Each clamp has two tilting pads, so we need 40,000 of these a year: the bracket that joins a pad's disc to the end of a limb.

Datum: the centre of the disc's back. The disc is flat S355, 3 mm thick and 40 or 45 mm across; its front must stay smooth. The limb is 7.6 mm thick and ends in a tip 20 mm wide with 2 mm corners, reaching 8.75 mm beyond a 5 mm rivet. The rivet's axis lies 13.5 mm above the datum.

The pad tilts about that rivet. At 25° either way the tip's corners should land flat on your bracket, 2 mm above the disc. The limb pushes with 1.3 kN towards the disc. Weld spatter, glue and damp are to be expected.

The tip's landing height sets the sheet at 2 mm: the foot itself is the stop. The ears stand 8.2 mm apart, 0.3 mm clear of the limb on each side.

Simple upright bends with a 1.6 mm inside radius would leave only 5 mm of flat floor between the ears, and the 7.6 mm limb would land on the curves. So each ear leaves the foot further out, folds back over by 135°, then turns upright. The floor is then flat for more than the limb's full thickness.

Such tight folds need soft sheet, hence DC01, stamped and folded, with a relief beside each ear. The 5.1 mm holes are drilled through both ears in line. At 1.3 kN the rivet presses on them with 65 MPa.

The foot spreads to about 35 mm and is projection-welded, which leaves the disc's front clean. A flat underside would give such a weld nothing to start on. So the stamping has two projections under the foot, 2 mm across and 0.8 mm high, midway between the ears and 12.5 mm either side of the centre; the weld presses them flat. The welded pad is then case-hardened 0.4 mm deep against wear and nickel-plated.

The part in OpenSCAD (millimetres):

```openscad
// Clevis. A foot with two ears, which fold over and then stand up beside the limb.

$fn = 96;

RIVET = 5;
HOLE_PLAY = 0.1;
SHEET = 2;
CLEVIS_GAP = 8.2;
CLEVIS_W = 19;
CLEVIS_BEND_R = 1.6;
CLEVIS_BEND = 135;
CLEVIS_STEP = 2;
FOLD_R = CLEVIS_BEND_R + SHEET / 2;
FOLD_BACK = CLEVIS_BEND - 90;
FOLD_Y = (CLEVIS_GAP + SHEET) / 2 + FOLD_R * (1 - 2 * cos(FOLD_BACK)) + CLEVIS_STEP * sin(FOLD_BACK);  // where the ears leave the foot
FOOT_SIDE = [
    [CLEVIS_W / 2, FOLD_Y - 1, 0.9],
    [CLEVIS_W / 2 + SHEET, FOLD_Y - 1, 0.9],
    [CLEVIS_W / 2 + SHEET, 12, 1],
    [21, 0, 13.5],
];
PIP_X = 12.5;  // two weld projections under the foot, which the weld presses flat
PIP_D = 2;
PIP_H = 0.8;
EYE_HEIGHT = 13.5;  // above the disc's back
EAR_SIDE = [[CLEVIS_W / 2, -2.5, 3], [6.5, 7.5, 7]];  // from the eye
DEEP = 50;  // reaches well past the ears' folds
EPS = 0.01;  // overlap of joined bodies

function unit(v) = v / norm(v);
function reversed(list) = [for (i = [len(list) - 1 : -1 : 0]) list[i]];

// The point at this angle on a circle.
function around(centre, radius, angle) = centre + radius * [cos(angle), sin(angle)];

// Points along a circle, from one angle to another.
function arc(centre, radius, start, end) =
    let (steps = max(1, ceil(abs(end - start) * $fn / 360)))
    [for (i = [0 : steps]) around(centre, radius, start + (end - start) * i / steps)];

// The arc that rounds corner c between its neighbours a and b.
function rounded(a, c, b, r) =
    let (
        u = unit(a - c),
        v = unit(b - c),
        half = acos(u * v) / 2,
        centre = c + unit(u + v) * r / sin(half),
        spoke = c + u * r / tan(half) - centre,
        start = atan2(spoke[1], spoke[0]),
        turn = sign(cross(c - a, b - c)) * (180 - 2 * half)
    )
    arc(centre, r, start, start + turn);

// These corners, then their mirror images across x = 0.
function both_sides(corners) =
    concat(corners, [for (c = reversed(corners)) [-c[0], c[1], c[2]]]);

// The clevis' foot, with this half outline of an ear on each side.
function foot_outline(ear) =
    let (upper = both_sides(concat(reversed(FOOT_SIDE), ear)))
    concat(upper, [for (i = [len(upper) - 2 : -1 : 1]) [upper[i][0], -upper[i][1], upper[i][2]]]);

// A flat outline with these corners, each with its radius.
module outline(corners) {
    n = len(corners);
    points = [for (c = corners) [c[0], c[1]]];
    polygon([
        for (i = [0 : n - 1])
            let (r = corners[i][2])
            each r > 0
                ? rounded(points[(i + n - 1) % n], points[i], points[(i + 1) % n], r)
                : [points[i]]
    ]);
}

// The bent strip, drawn from the side
inner = CLEVIS_BEND_R;
outer = CLEVIS_BEND_R + SHEET;
fold = [FOLD_Y, outer];
rise = [
    CLEVIS_GAP / 2 + outer,
    outer + 2 * FOLD_R * sin(FOLD_BACK) + CLEVIS_STEP * cos(FOLD_BACK),
];
fold_end = CLEVIS_BEND - 90;
rise_start = CLEVIS_BEND + 90;

module strip() {
    rotate([90, 0, 90])
        linear_extrude(height = CLEVIS_W, center = true)
            polygon(concat(
                arc(fold, outer, -90, fold_end),
                arc(rise, inner, rise_start, 180),
                [
                    [rise[0] - inner, rise[1] + EYE_HEIGHT],
                    [rise[0] - outer, rise[1] + EYE_HEIGHT],
                ],
                arc(rise, outer, 180, rise_start),
                arc(fold, inner, fold_end, -90),
                [[FOLD_Y - EPS, SHEET], [FOLD_Y - EPS, 0]]
            ));
}

// The ear's outline and its eye, seen from the front
module ear_shape() {
    translate([0, DEEP, EYE_HEIGHT])
        rotate([90, 0, 0])
            linear_extrude(height = DEEP)
                difference() {
                    outline(both_sides(concat([[CLEVIS_W / 2, -EYE_HEIGHT - 1, 0]], EAR_SIDE)));
                    circle(d = RIVET + HOLE_PLAY);
                }
}

module ear() {
    intersection() {
        strip();
        ear_shape();
    }
}

module foot() {
    linear_extrude(height = SHEET)
        outline(foot_outline([[CLEVIS_W / 2, FOLD_Y, 0]]));
}

module pips() {
    for (x = [-PIP_X, PIP_X])
        translate([x, 0, -PIP_H])
            cylinder(d = PIP_D, h = PIP_H + EPS);
}

union() {
    foot();
    ear();
    mirror([0, 1, 0]) ear();
    pips();
}
```
